- What it does: closes the rear end of a small servo motor and lets three leads out.
- Motor body: 70 mm square, with an open bore of 58 mm at the rear. Datum is the motor axis.
- The body's four long M3 screws end here, at (31, 14), (−14, 31), (−31, −14) and (14, −31). They also clamp the body's sections together.
- A 1 mm rubber gasket lies under the whole lid and must be pressed evenly to 0.8 mm.
- Leads of 5 mm come out at (−24.5, 0), (−21.2, 12.3) and (−8.6, −12.3). Each ends in a plug housing at least 7 mm wide, which rests on the lid.
- The motor's mounting screws have 8.5 mm heads at (±28.3, ±28.3), reached from behind.
- It sits under a larger cover, in still air.
- Three motors in each machine: 1,200 lids a year.

This is a flat plate with seven holes, so it is laser-cut from 3 mm 5052 sheet, tumbled and painted. There is nothing to bend and no tool to pay for.

The outline follows the 70 mm body. Its corners are cut back to 22 mm from the centre lines, which clears the mounting screws' heads by about 1.7 mm and keeps the driver's way open.

The four screw holes are 3.4 mm. The same screws clamp body, gasket and lid, so the lid needs no fastening of its own. With rubber alone under the lid, though, nothing would stop it at 0.8 mm, and the body's sections would lose their grip once the rubber had crept by about 0.1 mm, which is all that the tightened screws stretch. So a steel ring lies round each screw under the lid, 3.4 mm inside, 6 mm outside and 0.8 mm thick, and carries the force straight to the body; four go with each lid. The gasket's designer is asked to open its screw holes from 3.4 to 6.5 mm to take the rings; over 1 mm of rubber still stays between them and the bore, and 0.75 mm outside them.

The lead holes are 6 mm: 0.5 mm of room all round each lead, yet smaller than the plug housings, which cannot slip through. The gasket does the sealing round the leads. At least 6 mm of metal stays between neighbouring lead holes.

The part in build123d (millimetres):

```python
"""Small motor lid."""

import math
from typing import NamedTuple
from build123d import *

class Bolts(NamedTuple):
    """A set of screws. The heads point along way and bear at seat; the tapped piece begins at face."""
    m: int
    length: int
    way: str
    seat: float
    face: float
    points: tuple
    standard: str = "ISO4762"


class Ring(NamedTuple):
    """A bearing, seal or spacer."""
    bore: float
    outside: float
    width: float


class Key(NamedTuple):
    """A DIN 6885 A key, and the depths of its keyways."""
    width: int
    height: int
    length: int
    in_shaft: float
    in_hub: float


class Motor(NamedTuple):
    """A servo motor: the flange face is z = 0, the shaft points to -z. seams: the ends of flange, stator housing, brake housing and box."""
    side: int
    notch: float
    seams: tuple
    spigot: tuple
    flange: int
    tie: tuple
    stator: Ring
    winding: int
    core: int
    front: Ring
    rear: Ring
    seal: Ring
    nose: tuple
    key: Key
    brake: Ring
    brake_key: Key
    resolver: Ring
    gland: int


def polar(radius, angle, centre=(0, 0)):
    return centre[0] + radius * math.cos(math.radians(angle)), centre[1] + radius * math.sin(math.radians(angle))


def circle_of(diameter, count, start=0, centre=(0, 0)):
    return tuple(polar(diameter / 2, start + 360 * k / count, centre) for k in range(count))


GASKET_GAP = 0.8  # a steel ring round each screw, 3.4 x 6 x 0.8, holds the lid at this height
CLEARANCE = {3: 3.4, 4: 4.5, 5: 5.5, 6: 6.6, 8: 9, 10: 11, 12: 13.5, 16: 18}
COUNTERBORE = {3: 6.5, 4: 7.5, 5: 9.5, 6: 11, 8: 15, 10: 18, 12: 21}
KEY_3 = Key(3, 3, 8, 1.8, 1.4)
KEY_6 = Key(6, 6, 20, 3.5, 2.8)
KEY_8 = Key(8, 7, 32, 4, 3.3)
B6000 = Ring(10, 26, 8)
B6002 = Ring(15, 32, 9)
B6204 = Ring(20, 47, 14)
B6206 = Ring(30, 62, 16)
LARGE = Motor(120, 43, (20, 165, 232, 292), (110, 7), 130, (5, 53, 36), Ring(62, 104, 100), 16, 35, B6206, B6204, Ring(30, 47, 7), (24, 58), KEY_8, Ring(19, 86, 42), KEY_6, Ring(12, 52, 16), 20)
SMALL = Motor(70, 22, (14, 72, 110, 132), (40, 12), 70, (3, 31, 14), Ring(32, 58, 30), 8, 18, B6002, B6000, Ring(15, 24, 7), (8, 42), None, Ring(9, 42, 22), KEY_3, Ring(8, 37, 16), 0)
MOTOR_LID = 3
BOX_FLOOR = 16
LEAD_D = 5
SPRING_ROOM = 1.5
SOCKET_GRIP = 3
WAYS = {"+X": (1, 0, 0), "-X": (-1, 0, 0), "+Y": (0, 1, 0), "-Y": (0, -1, 0), "+Z": (0, 0, 1), "-Z": (0, 0, -1)}
CUT = Mode.SUBTRACT


def point(axis, along, at=(0, 0)):
    return Vector({"X": (along, at[0], at[1]), "Y": (at[0], along, at[1]), "Z": (at[0], at[1], along)}[axis[-1]])


def spot(way, along=0, at=(0, 0)):
    """The place whose z points along way."""
    return Plane(point(way, along, at), x_dir=(0, 1, 0) if way[-1] == "X" else (1, 0, 0), z_dir=WAYS[way]).location


def outline(corners, axis="Z", along=0):
    """A face across the axis, with its corners rounded."""
    tips, ends = [point(axis, along, c) for c in corners], []
    for k, (tip, corner) in enumerate(zip(tips, corners)):
        if len(corner) < 3 or not corner[2]:
            ends.append((tip,))
            continue
        back, on = (tips[k - 1] - tip).normalized(), (tips[(k + 1) % len(tips)] - tip).normalized()
        half = math.radians(back.get_angle(on)) / 2
        leg = corner[2] / math.tan(half)
        ends.append((tip + back * leg, tip + (back + on).normalized() * corner[2] * (1 / math.sin(half) - 1), tip + on * leg))
    edges = []
    for this, following in zip(ends, ends[1:] + ends[:1]):
        if len(this) == 3:
            edges.append(Edge.make_three_point_arc(*this))
        edges.append(Edge.make_line(this[-1], following[0]))
    return Face(Wire(edges))


def prism(corners, axis, start, end, mode=Mode.ADD, place=Location()):
    way = (place * Pos(point(axis, 1))).position - place.position
    return extrude(place * outline(corners, axis, start), end - start, dir=way, mode=mode)


def rods(diameter, axis, start, end, places=((0, 0),), mode=Mode.ADD):
    discs = [spot("+" + axis, start, at) * Face(Wire.make_circle(diameter / 2)) for at in places]
    return extrude(discs, end - start, dir=point(axis, 1), mode=mode)


def turned_at(profile, places, mode=Mode.ADD):
    """A profile of (radius, z), revolved about the z of each place."""
    solid = Solid.revolve(outline(profile, "Y"), 360, Axis.Z)
    return add([place * solid for place in places], mode=mode)


def clearance_holes(bolts, sink=0, place=Location(), wide=0):
    """Through holes for the screws, counterbored for sink above their seats."""
    r, head, grip = CLEARANCE[bolts.m] / 2, (wide or COUNTERBORE[bolts.m]) / 2, abs(bolts.seat - bolts.face)
    top = ((0, sink), (head, sink), (head, 0)) if sink else ((0, 0),)
    turned_at((*top, (r, 0), (r, -grip), (0, -grip)), [place * spot(bolts.way, bolts.seat, at) for at in bolts.points], CUT)


def motor_outline(motor, grooved=False):
    """A square with a notch at each corner, for the driver of the flange screws; the stator housing has cooling grooves, two wide ones on the gland's side."""
    half, notch, corners = motor.side / 2, motor.notch, []
    for quarter in range(4):
        offsets, wide = ((20, 25, 36), 1) if quarter else ((28,), 8)
        grooves = sorted(side * v for side in (-1, 1) for v in offsets if grooved and motor is LARGE)
        side = [(half, -notch, 3), *(p for v in grooves for p in ((half, v - wide - 0.5), (half - 2, v - wide), (half - 2, v + wide), (half, v + wide + 0.5))), (half, notch, 3), (notch, notch, 7)]
        corners += [(*polar(math.hypot(u, v), math.degrees(math.atan2(v, u)) + 90 * quarter), *r) for u, v, *r in side]
    return corners


def motor_bolts(motor):
    """The screws of flange, brake, resolver, rear housings and lid."""
    (m, u, v), (flange, stator, brake, box) = motor.tie, motor.seams
    ties, lid = (circle_of(2 * math.hypot(u, v), 4, math.degrees(math.atan2(side * v, u))) for side in (1, -1))
    length = lambda grip, engaged=1.5: max(5 * math.ceil((grip + engaged * m) / 5), 16)
    wall, tie_seat = stator + motor.rear.width + SPRING_ROOM, brake + 10 if motor.gland else box + GASKET_GAP + MOTOR_LID
    return (Bolts(m, length(flange - m - 1), "-Z", m + 1, flange, ties),
            Bolts(m, length(motor.brake.width, 1.75), "+Z", wall + motor.brake.width, wall, circle_of(motor.brake.outside - 2 * m - 1, 3, 100)),
            Bolts(3, 8, "+Z", brake + BOX_FLOOR + 2, brake + BOX_FLOOR, circle_of(motor.resolver.outside + 8, 2, 90)),
            Bolts(m, length(tie_seat - stator), "+Z", tie_seat, stator, ties),
            Bolts(m, 12, "+Z", box + GASKET_GAP + MOTOR_LID, box, lid if motor.gland else ties))


def motor_leads(motor):
    """Where the leads of stator, brake and resolver come up, and the z at which they end."""
    r = motor.stator.outside / 2 - 4.5
    end = motor.seams[2] + BOX_FLOOR + 9 if motor.gland else motor.seams[3] + GASKET_GAP + MOTOR_LID + SOCKET_GRIP
    return (polar(r, 180), polar(r, 150), polar(motor.resolver.outside / 2 - 3.5, 235)), end


motor = SMALL

bolts = motor_bolts(motor)[4]
with BuildPart() as part:
    prism(motor_outline(motor), "Z", bolts.seat - MOTOR_LID, bolts.seat)
    clearance_holes(bolts)
    if not motor.gland:
        rods(LEAD_D + 1, "Z", bolts.face, bolts.seat, motor_leads(motor)[0], CUT)

result = part.part
```
